The power switch of a toy quadcopter lies deep under its top shell. A finger has to reach it through this part.

Heights are from the top of the switch's plunger, on the button's axis:
- The switch needs 3.4 N and moves 0.25 mm.
- The shell has a hole 8.9 mm across. Its underside, against which the part stops when lifted, is at 7.2 mm. Round the hole the shell has a recess 11.4 mm across, whose floor is at 8.4 mm. The shell's crown is at 9.5 mm behind the recess and at 9.75 mm in front of it, and the part should stand just proud of both.
- A post of the shell, 3 mm across, comes down 7.2 mm to one side and ends at 4.9 mm. A screw with a 4.5 mm head closes its end.
- The part must not turn, must not fall out while the shell is open, and must never hold the switch down, whatever the tolerances.
- It should carry the usual power sign.

Holding the switch down by accident is the worst fault here, so I leave 0.5 mm of play above the flange. The button then rests on the plunger and not between plunger and shell.

It is an ABS moulding, parted at the flange. The cap is 8.35 mm across at the top and stands 0.4 mm above the crown behind it and 0.15 mm above the one in front. Pressed, it ends 0.1 mm below the front one, where the recess leaves room for the fingertip. The flange, 11 mm across and 1.2 thick, can't pass the hole. The cap is hollow, and a thin stem, 1.8 mm at its tip, runs down to the switch.

An eye on the flange, with a hole of 3.5 mm, goes round the shell's post. It keeps the power sign straight, and the 4.5 mm screw head keeps the button in the open shell. There is 0.6 mm between eye and head, more than the travel of 0.25. The sign is sunk 0.25 mm into the top.

The part in build123d (millimetres):

```python
"""Button. Its axis is z. The top of the switch's plunger is at z = 17.5, so the brief's heights are z - 17.5."""

import math
from build123d import *

DRAFT = 0.6
BASED = (Align.CENTER, Align.CENTER, Align.MIN)
BOSS_D = 3.0
GROOVE_W = 0.6
GROOVE_DEPTH = 0.25
PCB_T = 0.8
BUTTON_D = 8.5
BUTTON_TOP = 27.4
BUTTON_SEAT = 24.7
BUTTON_LOW = 23
BUTTON_FLANGE_D = 11
BUTTON_PLAY = 0.5  # above the flange, so that no stack of tolerances holds the switch down
BUTTON_EYE_Y = 7.2
SWITCH_H = 1.5
BOARD_Z = 15.2
BOARD_TOP = BOARD_Z + PCB_T


def post(x, y, d, z0, z1, draft=DRAFT, mode=Mode.ADD):
    """A boss or bore from z0 to z1, where it is d across."""
    root = d / 2 + abs(z1 - z0) * math.tan(math.radians(draft))
    with Locations(Plane((x, y, z0), z_dir=(0, 0, z1 - z0))):
        if draft:
            Cone(root, d / 2, abs(z1 - z0), align=BASED, mode=mode)
        else:
            Cylinder(root, abs(z1 - z0), align=BASED, mode=mode)


with BuildPart() as button:
    post(0, 0, BUTTON_D - 0.15, BUTTON_SEAT - BUTTON_PLAY, BUTTON_TOP, 1)
    fillet(button.edges().sort_by(Axis.Z)[-1], 0.4)
    post(0, 0, BUTTON_FLANGE_D, BUTTON_SEAT - BUTTON_PLAY, BUTTON_LOW, 0)
    post(0, BUTTON_EYE_Y, BOSS_D + 2.4, BUTTON_SEAT - BUTTON_PLAY, BUTTON_LOW, 0)
    post(0, BUTTON_EYE_Y, BOSS_D + 0.5, BUTTON_SEAT, BUTTON_LOW, 0, Mode.SUBTRACT)
    post(0, 0, BUTTON_D - 2.5, BUTTON_LOW, BUTTON_TOP - 1.4, 1, Mode.SUBTRACT)
    post(0, 0, 1.8, BUTTON_TOP - 1.4, BOARD_TOP + SWITCH_H)
    with BuildSketch(Plane.XY.offset(BUTTON_TOP)):
        SlotArc(Edge.make_circle(2.5, start_angle=125, end_angle=55), GROOVE_W)
        with Locations((0, 1.9)):
            SlotOverall(2.8, GROOVE_W, rotation=90)
    extrude(amount=-GROOVE_DEPTH, mode=Mode.SUBTRACT)

result = button.part
```
